Three circuit boards ride inside a robotic bird, above a fan. Design the part that carries them. Datum: on the rim of the belly shell, mid-width, x forward, z up, in mm.

- Belly rim at z 0: M3 threads at (-14, ±24) and (72, ±20).
- Computer, 85 × 56, centred at x 46: holes at x 27 and 85, y ±24.5.
- Servo board, 25 × 62, centred at x -33: holes at x -42.5 and -23.5, y ±28.
- Converter, 19 × 43, centred at x -64: holes at (-70, -18.5) and (-58, 18.5).
- All three need 4 mm of air beneath for solder joints. Together they weigh 75 g.
- The 40 mm fan, centred at x 40 with its top at z -8, must blow on the computer.
- A cable bundle 12 wide rises at x -13.5.
- Room: 66 wide ahead of x -50, 54 at the rear end. Pillars of 9.6 diameter stand at (50, ±34.4).

Hot, closed space; ten a year.

One flat plate of 2.4 mm carries all three boards, so they can be reached together from above. It prints flat with its studs up, without support, in ASA for the heat.

Ten studs, 5.5 mm across and 4 mm high, give the solder joints their air. Thread-forming 2.2 mm screws bite into 1.85 mm pilots that run through stud and plate, so these light boards need no inserts. A 46 × 38 mm window over the fan lets its air straight on to the computer, and an 18 × 26 mm one passes the cables, both with rounded corners.

The outline follows the room: 46 mm wide at the rear, 63 under the servo board, and 58 ahead of it, which leaves 0.6 mm to each pillar. Four M3 screws hold it to the belly.

The model, in CadQuery:

```python
"""Tray. Here z 0 lies 52 mm below the belly's rim, so the plate's underside is at z 52; x and y are the brief's."""

import cadquery as cq

SIDES = (-1, 1)  # right, left
M3_CLEAR = 3.4
SMALL_PILOT = 1.85
CONVERTER_HOLES = [(-18.5, 6), (18.5, -6)]
BIRD_FAN_AT = (40, 0, 34)
RIM_Z = 52
TRAY_T, TRAY_SCREWS = 2.4, [(x, y * w) for x, w in ((-14, 24), (72, 20)) for y in SIDES]
TRAY_OUTLINE = [(-76, 23), (-52, 23), (-47, 31.5), (-19, 31.5), (-12, 29), (90, 29)]
STANDOFF_Z = RIM_Z + TRAY_T + 4
COMPUTER_X = 46
COMPUTER_HOLES = [(x, y * 24.5) for x in (39, -19) for y in SIDES]
PWM_X = -33
PWM_HOLES = [(x * 9.5, y * 28) for x in SIDES for y in SIDES]
BIRD_CONVERTER_X = -64
TRAY_STUDS = [(COMPUTER_X + x, y) for x, y in COMPUTER_HOLES] + [(PWM_X + x, y) for x, y in PWM_HOLES] + [(BIRD_CONVERTER_X - y, x) for x, y in CONVERTER_HOLES]


def window(x, length, width, r):
    return (
        cq.Workplane("XY", origin=(x, 0, RIM_Z))
        .rect(length, width)
        .extrude(TRAY_T)
        .edges("|Z")
        .fillet(r)
    )


underside = cq.Workplane("XY", origin=(0, 0, RIM_Z))
standoff_tops = cq.Workplane("XY", origin=(0, 0, STANDOFF_Z))

tray = (
    cq.Workplane("XY", origin=(0, 0, RIM_Z))
    .polyline([(x, -y) for x, y in TRAY_OUTLINE] + TRAY_OUTLINE[::-1])
    .close()
    .extrude(TRAY_T)
    .edges("|Z")
    .fillet(3)
    .cut(window(BIRD_FAN_AT[0] + 3, 46, 38, 5))  # the fan blows on the computer
    .cut(window(-10, 18, 26, 4))  # harness
    .union(underside.pushPoints(TRAY_STUDS).circle(5.5 / 2).extrude(STANDOFF_Z - RIM_Z))
    .copyWorkplane(standoff_tops)
    .pushPoints(TRAY_STUDS)
    .hole(SMALL_PILOT)
    .copyWorkplane(standoff_tops)
    .pushPoints(TRAY_SCREWS)
    .hole(M3_CLEAR)
)

result = tray
```
